Small cover plate for the top of a drone's board stack; it carries the radio receiver underneath. 20 a year.

Datum: centre of the stack, y forward.

- Four posts below, tapped M2, at x and y = ±15.25. M2 x 8 screws go at least 4.5 mm into them.
- Receiver: 25 x 18 x 4 mm, flat against the underside, from x = -11.25 to 13.75 and from y = -6 to 12. Its two 2.3 mm holes lie at x = -8.75 and 11.25, y = 9.5. It is held by M2 x 8 screws with 4 mm heads 1.6 high, and nuts 1.6 high. The heads shouldn't stand proud.
- Two aerials, 1 mm thick, come forward from the receiver and must rise through the plate at x = -2 and 6, y = 19, held upright.
- The plate lies in a window of the canopy, 41 x 36 mm, with a notch 15 wide centred on x = 2 that reaches y = 22.5.

Warm air from the boards must get out.

The plate is printed flat and solid in PETG, 40 x 35 x 3 mm, which leaves 0.5 mm to the window all round. At 3 mm thick it lets the M2 x 8 corner screws reach 5 mm into the posts, through 2.3 mm holes.

Three slots, 27 x 4.5 mm, lie at a pitch of 9.5. The receiver covers the middle and front ones but for 2 mm at their left ends, so the warm air leaves by the rear one, about 117 mm². The front one lies over the receiver's holes, so I use it for the screws. Two ledges, 1 mm thick, stand at its bottom with a hole in each. The 4 mm heads drop into the slot and end 0.4 mm below the top. Through the full 3 mm, screw length would run out: 3 + 4 + 1.6 = 8.6 mm against 8.

The aerials rise ahead of the plate's edge, so a tab 14 mm wide reaches into the notch to y = 22. Its two holes are 1.2 mm, to hold them upright: a 1 mm aerial could lean about 18° in 2 mm holes, and leans at most about 4° in these. The printed holes are cleared with a 1.2 mm drill.

CAD program (CadQuery, mm):

```python
"""Stack cap."""

import cadquery as cq

CORNERS = {"rear left": (-1, -1), "rear right": (1, -1), "front right": (1, 1), "front left": (-1, 1)}
VENT_PITCH = 9.5
VENT_W = 4.5
STACK = 30.5
CAP_W = 40
CAP_L = 35
CAP_THICK = 3
CAP_VENT_L = 27
M2_CLEAR = 2.3
AERIAL_X, AERIAL_Y, AERIAL_HOLE, LUG_W, LUG_L = (-2, 6), 19, 1.2, 14, 4.5  # the holes hold 1 mm aerials upright
RECEIVER_X, RECEIVER_HOLES, LEDGE_T = 1.25, 20, 1  # it hangs under the cap on two screws, whose heads lie in the front slot
RECEIVER_SCREWS = [(RECEIVER_X + x * RECEIVER_HOLES / 2, VENT_PITCH) for x in (-1, 1)]
STACK_HOLES = [(x * STACK / 2, y * STACK / 2) for x, y in CORNERS.values()]

lug = (
    cq.Workplane("XY")
    .center(sum(AERIAL_X) / 2, CAP_L / 2)
    .rect(LUG_W, 2 * LUG_L)
    .extrude(CAP_THICK)
    .edges("|Z")
    .fillet(1)
)
cap = (
    cq.Workplane("XY")
    .rect(CAP_W, CAP_L)
    .extrude(CAP_THICK)
    .edges("|Z")
    .fillet(1)
    .union(lug)
)
cap = (
    cap.faces(">Z")
    .workplane(origin=(0, 0, 0))
    .rarray(1, VENT_PITCH, 1, 3)
    .slot2D(CAP_VENT_L, VENT_W)
    .cutThruAll()
)
cap = cap.faces(">Z").workplane(origin=(0, 0, 0)).pushPoints(STACK_HOLES).hole(M2_CLEAR)
cap = (
    cap.faces(">Z")
    .workplane(origin=(0, 0, 0))
    .pushPoints([(x, AERIAL_Y) for x in AERIAL_X])
    .hole(AERIAL_HOLE)
)

# ledges in the front slot for the receiver's screws
ledges = (
    cq.Workplane("XY")
    .pushPoints(RECEIVER_SCREWS)
    .rect(VENT_W + 1, VENT_W + 1)
    .pushPoints(RECEIVER_SCREWS)
    .circle(M2_CLEAR / 2)
    .extrude(LEDGE_T)
)

result = cap.union(ledges)
```
